We need the cover over the batteries of a crop-spraying drone, 200 a year. Take the body's centre as x = y = 0, with the nose toward -y, and the cover's underside as z = 0.

Under it lie two packs, within x ±77 and y -120 to +70, up to z = 74. Their leads bend down to sockets at (±27, 102); allow 50 mm of height there. The packs warm up in flight and want air from the front, where two arms leave at 30 degrees either side of the nose.

It rests on a foam strip on a flat deck. Four captive quarter-turn studs, 6.4 mm, hold it at (±173, -132) and (±123, 106). Keep it ahead of y = 150 for the filling hose, within 350 mm of the centre for the propellers, and under z = 230. Expect sun, rain and pesticide. It comes off at every battery change.

A large, light shell at 200 a year suits vacuum forming over a single tool. I choose ASA because it stands up to sunlight, with a 1.6 mm wall.

The shape is an egg, 163 mm high, widest ahead of the centre. I cut it 14 mm above its widest level, so the sides lean in by 3 to 5 degrees at the foot and the shell lifts off its tool. A flat rim, 7 mm beyond the egg's widest outline, lies on the foam. It grows into four rounded ears that carry the studs outside the shell, where fingers reach them. The holes are 6.8 mm, which gives the 6.4 mm studs some play.

Two arches are routed over the front arms, 76 mm wide and 54 mm high. They let air in to the packs. They also let in some spray, so this is a splash cover and no seal. At the back the rim ends at y = 142, clear of the filling hose.

CAD program (CadQuery, mm):

```python
"""Dome."""

from math import cos, radians, sin
import cadquery as cq

ARMS = 6
DOME_Y, DOME_SIDE, DOME_FRONT, DOME_REAR = -70, 166, 122, 205
DOME_H, DOME_SINK, DOME_WALL, DOME_RIM = 163, 14, 1.6, 7
ARCH_W, ARCH_H, EAR_R, EAR_OUT, EAR_FILLET = 76, 54, 11, 25, 15
EAR_ANGLES = (-25, 50, 130, 205)
STUD_HOLE = 6.8
ROOT_R = 177
ROOT_L = 45


def on_ellipse(angle, out):
    """A point round the dome's foot."""
    return (DOME_SIDE + out) * cos(radians(angle)), DOME_Y + ((DOME_REAR if sin(radians(angle)) > 0 else DOME_FRONT) + out) * sin(radians(angle))


ARM_ANGLES = [360 / ARMS * k for k in range(ARMS)]
FRONT_ARMS = ARM_ANGLES[4:]
DOME_STUDS = [on_ellipse(a, EAR_OUT) for a in EAR_ANGLES]


def ear_fillet(angle, side):
    """The fillet on one side (-1 or 1) of an ear: its angle on the flange, then its points on the flange, midway and on the ear."""
    across = cq.Vector(-sin(radians(angle)), cos(radians(angle))) * side
    stud = cq.Vector(*on_ellipse(angle, EAR_OUT))
    near, far = angle, angle + 25 * side
    # halve the range until the fillet touches both the flange and the ear
    for _ in range(50):
        turn = (near + far) / 2
        depth = DOME_REAR if sin(radians(turn)) > 0 else DOME_FRONT
        normal = cq.Vector((depth + DOME_RIM) * cos(radians(turn)), (DOME_SIDE + DOME_RIM) * sin(radians(turn))).normalized()
        centre = cq.Vector(*on_ellipse(turn, DOME_RIM)) + normal * EAR_FILLET
        if (centre - stud).dot(across) < EAR_R + EAR_FILLET:
            near = turn
        else:
            far = turn
    middle = centre - (normal + across).normalized() * EAR_FILLET
    return turn, centre - normal * EAR_FILLET, middle, centre - across * EAR_FILLET


def dome_rim():
    """The dome's flange with its four ears."""
    side = DOME_SIDE + DOME_RIM
    right, rear_right, rear_left, left = EAR_ANGLES
    rim = cq.Workplane("XY").moveTo(side, DOME_Y)
    start = 0
    for depth, ears, end in (
        (DOME_REAR + DOME_RIM, (rear_right, rear_left), 180),
        (DOME_FRONT + DOME_RIM, (left, right + 360), 360),
    ):
        for angle in ears:
            along = cq.Vector(cos(radians(angle)), sin(radians(angle)))
            across = cq.Vector(-along.y, along.x)
            stud = cq.Vector(*on_ellipse(angle, EAR_OUT))
            arrive, _, middle_in, ear_in = ear_fillet(angle, -1)
            leave, foot_out, middle_out, ear_out = ear_fillet(angle, 1)
            tip = stud - across * EAR_R
            rim = (
                rim.ellipseArc(side, depth, start, arrive)
                .threePointArc(middle_in, ear_in)
                .lineTo(tip.x, tip.y)
                .threePointArc(stud + along * EAR_R, stud + across * EAR_R)
                .lineTo(ear_out.x, ear_out.y)
                .threePointArc(middle_out, foot_out)
            )
            start = leave
        rim = rim.ellipseArc(side, depth, start, end)
        start = end
    return rim.close().extrude(DOME_WALL)


def dome_egg(inset):
    """The egg that the dome is cut from, inset by a wall."""
    side, front, rear = DOME_SIDE - inset, DOME_FRONT - inset, DOME_REAR - inset
    egg = (
        cq.Workplane("XY")
        .moveTo(0, DOME_Y - front)
        .ellipseArc(side, front, 270, 360)
        .ellipseArc(side, rear, 0, 90)
        .close()
        .revolve(360, (0, 0, 0), (0, 1, 0))
        .rotate((0, 0, 0), (0, 1, 0), 90)
    )
    stretch = (DOME_H + DOME_SINK - inset) / side
    tall = egg.val().transformGeometry(
        cq.Matrix([[1, 0, 0, 0], [0, 1, 0, 0], [0, 0, stretch, 0], [0, 0, 0, 1]])
    )
    return cq.Workplane(obj=tall).translate((0, 0, -DOME_SINK))


outside, room = dome_egg(0), dome_egg(DOME_WALL)
above = cq.Workplane("XY").box(3 * DOME_REAR, 3 * DOME_REAR, 2 * DOME_H, centered=(True, True, False))
dome = outside.intersect(above).union(dome_rim()).cut(room)

for angle in FRONT_ARMS:
    arch = (
        cq.Workplane("YZ", origin=(ROOT_R - ROOT_L, 0, 0))
        .slot2D(2 * ARCH_H, ARCH_W, 90)
        .extrude(2 * ROOT_L)
        .rotate((0, 0, 0), (0, 0, 1), angle)
    )
    dome = dome.cut(arch)

dome = dome.cut(cq.Workplane("XY").pushPoints(DOME_STUDS).circle(STUD_HOLE / 2).extrude(DOME_WALL))

result = dome
```
